- A lever that turns a servo's output into the pull of a link.
- Shaft: 25-tooth spline, 4.7 mm long, 5.9 mm over the tips and 5.3 mm at the roots, tapped M3 for the user's 6 mm long screw. Datum: the shaft's end, z up.
- The case stands still 4.8 mm below the datum. Free height above it is 6.3 mm.
- Links use 2 mm holes; the nearest must be within 20 mm of the axis and the farthest beyond 25 mm.
- Load: 2.35 N m at stall, in either direction, through any hole.
- Users fit and remove it by hand.
- Dry use, -10 to 40 °C.
- Yearly need: 100,000.

Moulding forms the spline socket in the same shot as the lever, and PA6-GF30 is strong enough for it. At stall the spline's flanks carry 2,350 / 2.8 = 840 N over 25 teeth, 0.3 mm high and 3.7 mm long: about 30 MPa. The socket is 0.01 mm tight, so a thumb pushes it on, and a cone leads it in.

Four holes at 4 mm pitch run from 16.6 to 28.6 mm. The blade is 2.6 mm thick and tapers from 8.7 mm radius at the head to 5 mm at the tip. With 82 N in the outer hole, the section 10 mm from the axis sees 82 x 18.6 / 96 = 16 MPa.

A step thickens the head, where a recess sinks the screw. The recess floor lies 1.6 mm above the shaft's end, so the screw clamps the arm down. Pockets between six ribs keep the hub's walls even.

CAD program (CadQuery, mm):

```python
"""Arm. z = 0 is the underside of its hub, 4.4 mm below the shaft's end; the blade points to -Y.
Z_ARM and Z_SHAFT_END count from the screw heads under the servo's case."""

import math
import cadquery as cq

WALL = 1.2
EDGE_R = 0.3
SOFT_EDGE = 0.2
Z_SHAFT_END = 45.5
SPLINE_TEETH, SPLINE_D, SPLINE_ROOT, SPLINE_LAND = 25, 5.9, 5.3, 0.14  # 25T servo spline
Z_ARM, HUB_D, HUB_H = 41.1, 13.4, 4.3
HEAD_R, TIP_R, TIP_AT, BLADE_T = 8.7, 5, 28.6, 2.6
STEP_AT, STEP_H, STEP_BEVEL, STEP_CORNER = 10, 1.6, 35, 0.4
ARM_FIT = 0.01  # a thumb pushes it on the spline
RECESS_D, RECESS_FLOOR_D, RECESS_DEPTH, RECESS_WALL, ARM_HOLE = 11.4, 8.3, 2.5, 0.6, 3.9
LINK_HOLE, LINK_FIRST, LINK_PITCH, LINK_COUNT = 2, 16.6, 4, 4
ARM_H = HUB_H + BLADE_T + STEP_H
RIB_T = 0.9


def level(z):
    return cq.Workplane("XY", origin=(0, 0, z))


def polar(radius, angle):
    return radius * math.cos(angle), radius * math.sin(angle)


def spline_corners(smaller=0):
    """Corners of the spline's serrations; a socket is smaller by its press fit."""
    step, tip, root = 2 * math.pi / SPLINE_TEETH, (SPLINE_D - smaller) / 2, (SPLINE_ROOT - smaller) / 2
    crest, foot = SPLINE_LAND / SPLINE_D, step / 2 - SPLINE_LAND / SPLINE_ROOT
    return [polar(r, k * step + off) for k in range(SPLINE_TEETH) for r, off in ((root, -foot), (tip, -crest), (tip, crest), (root, foot))]


def cored_ring(inner, outer, ribs):
    """A ring of pockets between ribs."""
    return (
        cq.Sketch()
        .circle(outer)
        .circle(inner, mode="s")
        .parray((inner + outer) / 2, 0, 360, ribs)
        .rect(outer, RIB_T, mode="s")
        .reset()
    )


lean = math.asin((HEAD_R - TIP_R) / TIP_AT)
(head_x, head_y), (tip_x, tip_y) = polar(HEAD_R, -lean), polar(TIP_R, -lean)
step_x = (HEAD_R - STEP_AT * math.sin(lean)) / math.cos(lean)

# blade, and the bevelled step over the hub
arm = (
    level(HUB_H + BLADE_T)
    .moveTo(head_x, head_y)
    .threePointArc((0, HEAD_R), (-head_x, head_y))
    .lineTo(-tip_x, tip_y - TIP_AT)
    .threePointArc((0, -TIP_AT - TIP_R), (tip_x, tip_y - TIP_AT))
    .close()
    .extrude(-BLADE_T, taper=1)
    .faces("<Z")
    .edges()
    .fillet(EDGE_R)
)
step = (
    level(HUB_H + BLADE_T)
    .moveTo(head_x, head_y)
    .threePointArc((0, HEAD_R), (-head_x, head_y))
    .lineTo(-step_x, -STEP_AT)
    .lineTo(step_x, -STEP_AT)
    .close()
    .extrude(STEP_H, taper=STEP_BEVEL)
)
step_corners = cq.selectors.BoxSelector(
    (-HEAD_R, -STEP_AT, HUB_H + BLADE_T + 0.1), (HEAD_R, -STEP_AT / 2, ARM_H - 0.1)
)
arm = arm.union(step).edges(step_corners).fillet(STEP_CORNER)
arm = arm.faces(">Z").edges().fillet(SOFT_EDGE)

hub = (
    cq.Workplane(obj=cq.Solid.makeCone(HUB_D / 2 - 0.05, HUB_D / 2 + 0.05, HUB_H))
    .faces("<Z")
    .edges()
    .fillet(EDGE_R)
)
arm = arm.union(hub)

# screw recess and linkage holes
recess_h = RECESS_DEPTH - RECESS_WALL
arm = (
    arm.cut(cq.Workplane(obj=cq.Solid.makeCone(RECESS_FLOOR_D / 2, RECESS_D / 2, recess_h, cq.Vector(0, 0, ARM_H - recess_h))))
    .cut(level(ARM_H).circle(RECESS_FLOOR_D / 2).extrude(-RECESS_DEPTH))
    .cut(level(ARM_H).circle(ARM_HOLE / 2).extrude(-ARM_H))
    .cut(
        level(HUB_H)
        .pushPoints([(0, -LINK_FIRST - k * LINK_PITCH) for k in range(LINK_COUNT)])
        .circle(LINK_HOLE / 2)
        .extrude(BLADE_T)
    )
)

# 25T spline socket with its lead-in, and pockets that keep the hub's walls even
arm = (
    arm.cut(level(0).polyline(spline_corners(ARM_FIT)).close().extrude(Z_SHAFT_END - Z_ARM))
    .cut(cq.Workplane(obj=cq.Solid.makeCone(SPLINE_D / 2 + 0.2, SPLINE_ROOT / 2 - 0.1, 0.7)))
    .cut(
        level(0)
        .placeSketch(cored_ring(SPLINE_D / 2 + 1.3, HUB_D / 2 - WALL, 6))
        .extrude(HUB_H + 0.2, taper=1)
    )
)

result = arm
```
